Three 7 mm supply leads run past the edge of a vehicle's electrical plate to its motor drives. They need holding up at two places, so 400 supports a year.

Measure from the plate's top face and its long edge. The leads should run side by side, centred 15 mm outside the edge and about 58 mm up, level with the drives' sockets. A self-adhesive clip holds them; its base is 25.8 mm across the leads and 18 mm along them, and the leads' middle lies 5.6 mm above it.

The plate offers one M4 thread for each support, 11 mm inside the edge. A circuit board begins 29 mm inside. Expect a 40 N tug from a fitter's hand. The place is dry, and vibrates as the vehicle drives.

The clip sits outside the plate and its screw inside, so a Z shape does the job: foot, upright and shelf, cut by laser and folded from one 2 mm strip 26 mm wide. I use 5052-H32 aluminium, which folds to a 2 mm inner radius without cracking and needs no coating in a dry place.

The shelf's top is 53 mm up, which puts the leads at 58.6 mm. It reaches outward so that its middle is 15 mm from the plate's edge. The bend leaves 24 mm of flat, so the clip's base overhangs the curve by about 2 mm; the rest is ample for the adhesive.

The foot ends 24 mm inside the edge, 5 mm short of the circuit board, and has a 4.5 mm hole for the M4 screw.

A 40 N tug across the leads bends the lower fold with 40 × 57 = 2,280 N mm. Over 17.3 mm³ that is 132 MPa, below the sheet's yield of about 190 MPa.

CAD program (CadQuery, mm):

```python
"""Cable bracket. z = 0 is the plate's top face; x = 0 is the upright's outer face, 2 mm outside the plate's edge, and +x points outward."""

import cadquery as cq
from cadquery.selectors import NearestToPointSelector

SKIN = 2  # thickness of the sheet
SKIN_BEND = 2  # inner bend radius
CABLE_BRACKET = (26, 26, 53)
CABLE_BRACKET_HOLE = 13
CLEARANCE = {3: 3.4, 4: 4.5, 5: 5.5, 6: 6.6, 8: 9, 10: 11}

reach, width, height = CABLE_BRACKET
bracket = (
    cq.Workplane("XZ")
    .polyline([
        (-reach, 0),
        (0, 0),
        (0, height - SKIN),
        (reach, height - SKIN),
        (reach, height),
        (-SKIN, height),
        (-SKIN, SKIN),
        (-reach, SKIN),
    ])
    .close()
    .extrude(width / 2, both=True)
)

# outside of the bends
bracket = bracket.edges(
    NearestToPointSelector((0, 0, 0)) + NearestToPointSelector((-SKIN, 0, height))
).fillet(SKIN_BEND + SKIN)

# inside of the bends
bracket = bracket.edges(
    NearestToPointSelector((-SKIN, 0, SKIN)) + NearestToPointSelector((0, 0, height - SKIN))
).fillet(SKIN_BEND)

result = (
    bracket.faces("<Z")
    .workplane(origin=(-CABLE_BRACKET_HOLE, 0, 0))
    .hole(CLEARANCE[4])
)
```
